The sideways axis of a robot wrist needs plain bearings. A steel pin with 7.94 mm journals is fixed in the wrist, and the aluminium palm swings on it by ±25° at about 8°/s. The palm has two seats in line, each 10 mm in diameter and 4 mm long, their middles 9.5 mm either side of the joint's centre. The rear seat is open only toward the front. A bearing can enter it from the 15 mm gap between the seats, and a press tool reaches it through the front seat. Separate washers take the end thrust.

With 5 kg held on a fingertip, one seat carries up to 500 N. Play must stay small, since it shows at the fingertips about sixteen times larger. The joint is greased once at assembly. 80 pieces a year.

On 8 × 4 mm, 500 N is 16 MPa, at a very slow swing: a case for a greased bush of phosphor bronze, turned and parted off in one chucking.

The thrust goes elsewhere, so the bush is a plain tube without a flange, as long as its seat. At 4 mm long, the rear one slips easily into the gap between the seats before it is pressed home.

The outside is 10.03 mm, a press fit in the 10 mm seat. Pressing closes the bore by about 0.02 mm, so it is made to 8.00 mm and ends near 7.98 mm, which leaves 0.04 mm of play on the journal. Both outer edges have 0.3 mm chamfers, so either end can lead when it is pressed in.

The part in FreeCAD (millimetres):

```python
"""Yaw bush. Its axis is z and one end lies at z = 0, not at the joint's centre."""

import FreeCAD as App
import Part
from FreeCAD import Vector

YAW_BUSH = (8, 10, 4)


def tube_profile(bore, outside, length, edge=0):
    r = outside / 2
    rim = [(r - edge, 0), (r, edge), (r, length - edge), (r - edge, length)] if edge else [(r, 0), (r, length)]
    return [(bore / 2, 0), *rim, (bore / 2, length)]


YAW_BUSH_PROFILE = tube_profile(YAW_BUSH[0], YAW_BUSH[1] + 0.03, YAW_BUSH[2], 0.3)
profile = YAW_BUSH_PROFILE

points = [Vector(x, 0, z) for x, z in profile]
face = Part.Face(Part.makePolygon([*points, points[0]]))
result = face.revolve(Vector(0, 0, 0), Vector(0, 0, 1), 360)
Part.show(result)
```
